Current reaches a finger's motor through two sliding springs that touch tracks at the knuckle. Something has to hold these springs on the motor's gearhead and insulate them from it.

The gearhead is a steel cylinder, 10 mm across. Heights count from its axis, lengths from the knuckle toward the fingertip. Each spring is a gold-plated bronze strip, 0.3 mm thick and 1.1 mm wide. The two lie side by side with 3 mm between their inner edges and their undersides at 5.35 mm. They need to be free up to 9.5 mm, as the tracks bend their tips by 0.4 mm with 0.3 N, and their solder ends at 20 mm must stay clear. Two metal ears of the gear housing stand 6.4 mm apart and end at 12.4 mm. A tube with a low roof, 6.05 mm up in the tightest digit, slides over everything later.

The springs are soldered before that, in the open. 500 pieces a year, indoors under a glove.

The force is only 0.3 N, so this is a matter of position and insulation. Sintered PA12 does both, and a piece this small costs the machine hardly any room.

The underside is hollowed to 10.04 mm, so the block sits astride the gearhead and can't rock; it is bonded there. It runs from 9.5 to 17 mm. That leaves the springs free toward the knuckle and their last 3 mm open to the soldering iron.

Up to 12.3 mm it is 6.3 mm wide and fits between the two ears, which sets it straight. Sintered nylon can scatter by more than this 0.1 mm of play, so a tight block has its sides filed until it drops in. Beyond the ears it narrows to 5.2 mm, the width over both springs.

The springs lie on two ledges at 5.35 mm and are bonded to them, as the tracks' push on their tips would otherwise lift their solder ends. Under their inner edges, the thinnest place, about 0.55 mm of nylon parts them from the steel. A rib between them, 3 mm wide and as high as they are thick, sets their distance. Nothing stands above the springs, so the tube passes over.

The part in CadQuery (millimetres):

```python
"""Wiper block: x and z count from the knuckle's axis. The gearhead's axis is at z = -11, so a height above it is z + 11.

WIPER_Z is the top of the springs (the wipers), 5.65 above the gearhead's axis.
"""

import cadquery as cq

MODULE = 0.6
TEETH = 25
WORM_PITCH_D = 7
MOTOR_Z = -(MODULE * TEETH + WORM_PITCH_D) / 2
MOTOR_D = 10
GEAR_DECK = -7.4
GEAR_END = 12.4
EAR_GAP = 6.4
WIPER_T = 0.3
WIPER_Z = -5.35
WIPER_Y = (1.5, 2.6)
WIPER_BLOCK_X = (9.5, 17)


def pad(x0, x1, width, z0, z1):
    """A box from x0 to x1 and z0 to z1, centred on y = 0."""
    return cq.Workplane("XY", origin=(x0, 0, z0)).box(x1 - x0, width, z1 - z0, centered=(False, True, False))


# It sits on the gearhead between the housing's ears and spaces the wipers, which are soldered in the open before the tube goes on
(x0, x1), seat = WIPER_BLOCK_X, WIPER_Z - WIPER_T
gearhead = cq.Workplane("YZ", origin=(x0, 0, MOTOR_Z)).circle((MOTOR_D + 0.04) / 2).extrude(x1 - x0)
block = (
    pad(x0, x1, 2 * WIPER_Y[1], GEAR_DECK + 0.2, seat)
    .union(pad(x0, GEAR_END - 0.1, EAR_GAP - 0.1, GEAR_DECK + 0.2, seat))
    .union(pad(x0, x1, 2 * WIPER_Y[0], seat, WIPER_Z))
    .cut(gearhead)
)

result = block
```
